A spraying drone's arm ends in a socket that hinges on the airframe and locks against it in flight; 6,000 are needed a year. Measured from the pivot, the 40 mm arm tube runs parallel to the arm, 34 mm to one side, and starts 36 mm out. It has a 5.1 mm hole through each side wall at mid-height, 80 mm out, for an M5 screw. The pivot is an 8 mm pin in bushes of 10 mm outside diameter with 1 mm flanges, between fixed ears 44.4 mm apart. A fixed stop face, 55 mm high, lies 26 mm out. A latch pulls toward that face with 600 N through two claws, 11 to 20 mm above and below mid-height, each on a 6 mm pin 41 mm out and 71.5 mm across. Its bolt passes 70 mm across. Shut, its handle stops on the socket, 95 mm out and 57.2 mm across. Leads and a 10 mm hose run through into the tube. The rotor lifts with up to 230 N, 554 mm out, amid pesticide and rain.

The lift puts about 127 N m on the pivot. If the two ears take it all, some 36 mm apart between bush centres, each sees 3.6 kN. An ear has about 92 mm² left beside its bush hole, so the stress is near 40 MPa, which A380 bears.

Sleeve, flange, ears and lugs make one die casting that draws along the tube, with about 1 degree of draft. The fits are machined afterwards: a 40.1 mm bore for bonding, ear faces 42.2 mm apart, which leaves 0.2 mm in all beside the bush flanges, and the pin holes.

The tube is bonded over 64 mm, and two cross holes take locating screws. Where the tube starts, the sleeve is 49 mm across and sees about 18 MPa. A 6 mm flange meets the stop face, with an opening for the latch's bolt. Two lugs hold each catch pin, one on either side of its claw, so the pin isn't a cantilever.

The flange's mouth has a 1 mm radius, because the leads and hose bend and slide over it each time the arm folds, and a sharp edge would chafe them. The ears' inner corners are cut back by about 1 mm there, so that the radius runs all the way round and the die still draws.

The model, in CadQuery:

```python
"""Arm socket."""

import cadquery as cq

SIDES = (1, -1)  # above and below mid-height
TUBE_OFFSET = 34
TUBE_START = 36
JOINT_X = 26
HINGE_H = 55
SOCKET_EAR = 21.1
SOCKET_END, SOCKET_PEG, SOCKET_PAD = 100, 80, 25
DRAW_Y, PAST_CENTRE = 70, 1.5
CATCH_PIN = (41, DRAW_Y + PAST_CENTRE)


def plate(corners):
    """An upright prism, its corners rounded by a third number of their own."""
    body = cq.Workplane("XY", origin=(0, 0, -30)).polyline([corner[:2] for corner in corners]).close().extrude(60)
    for x, y, radius in (corner for corner in corners if len(corner) == 3):
        body = body.edges(cq.selectors.NearestToPointSelector((x, y, 0))).fillet(radius)
    return body


def turned(profile):
    """Revolves (radius, height) corners about the tube's axis."""
    return (
        cq.Workplane("XY", origin=(0, TUBE_OFFSET, 0))
        .polyline([(height, radius) for radius, height in profile])
        .close()
        .revolve(360, (0, 0, 0), (1, 0, 0))
    )


def toward_joint(x, y, z):
    """A workplane that looks back along the tube."""
    return cq.Workplane(cq.Plane(origin=(x, y, z), xDir=(0, 1, 0), normal=(-1, 0, 0)))


DOWEL_SEAT = 5.97
SOCKET_FLANGE = JOINT_X + 6


def make_arm_socket():
    socket = (
        cq.Workplane("YZ", origin=(JOINT_X, TUBE_OFFSET + 1, 0))
        .placeSketch(cq.Sketch().rect(90, HINGE_H).vertices().fillet(3))
        .extrude(SOCKET_FLANGE - JOINT_X, taper=1)
    )
    tube = turned([(0, 30), (24.8, 30), (24.4, 62), (23.8, 63), (23.1, SOCKET_END), (0, SOCKET_END)])
    socket = socket.union(tube.edges(">X").fillet(1))

    # pads for the locating screws
    pads = (
        cq.Workplane("YZ", origin=(30, TUBE_OFFSET, 0))
        .placeSketch(cq.Sketch().rect(2 * SOCKET_PAD + 1.4, 14).vertices().fillet(2))
        .extrude(SOCKET_PEG + 8 - 30, taper=0.8)
    )
    socket = socket.union(pads)

    ear = plate([(JOINT_X, -10), (-11, -9.4, 9), (-11, 9, 11), (JOINT_X, 22)])
    for side in SIDES:
        slab = toward_joint(JOINT_X, 6, side * (SOCKET_EAR - 3.5)).rect(70, 8.6).extrude(JOINT_X + 12, taper=1)
        socket = socket.union(ear.intersect(slab))

    # two lugs for each catch pin
    for z, thickness, foot in ((24, 5.4, [(47.5, 62, 7), (30, 50)]), (8, 4.6, [(49, 56), (30, 56)])):
        lug = plate([(30, 78.5), (47.5, 78, 6), *foot])
        for side in SIDES:
            slab = cq.Workplane("YZ", origin=(30, 62, side * z)).rect(40, thickness).extrude(20, taper=1)
            socket = socket.union(lug.intersect(slab))

    # room for the draw bolt
    draw_bolt = (
        toward_joint(SOCKET_FLANGE + 1, DRAW_Y + 6, 0)
        .placeSketch(cq.Sketch().rect(24, 11).vertices().fillet(3))
        .extrude(SOCKET_FLANGE + 1 - JOINT_X, taper=2)
    )
    socket = socket.cut(draw_bolt)

    # the mouth is rounded for the leads and hose, and the ears' corners are cut back clear of the radius
    core = turned([
        (0, JOINT_X - 6), (19.1, JOINT_X - 6), (19, JOINT_X), (17.8, JOINT_X),
        (18.2, TUBE_START + 0.4), (18.8, TUBE_START + 0.4), (19.7, SOCKET_END), (0, SOCKET_END),
    ])
    socket = socket.cut(core.edges(cq.selectors.RadiusNthSelector(0)).fillet(1))

    # machining
    socket = socket.cut(turned([
        (0, TUBE_START), (20.05, TUBE_START), (20.05, SOCKET_END - 0.5), (20.55, SOCKET_END), (0, SOCKET_END),
    ]))
    for side in SIDES:
        facing = cq.Workplane("XY", origin=(-3, 0, side * SOCKET_EAR)).rect(30, 80).extrude(side * (30 - SOCKET_EAR))
        socket = socket.cut(facing)
    socket = socket.cut(cq.Workplane("XY", origin=(0, 0, -30)).circle(10 / 2).extrude(60))
    socket = socket.cut(cq.Workplane("XY", origin=(*CATCH_PIN, -30)).circle(DOWEL_SEAT / 2).extrude(60))
    socket = socket.cut(cq.Workplane("XZ", origin=(SOCKET_PEG, 0, 0)).circle(5 / 2).extrude(-70))
    return socket


result = make_arm_socket()
```
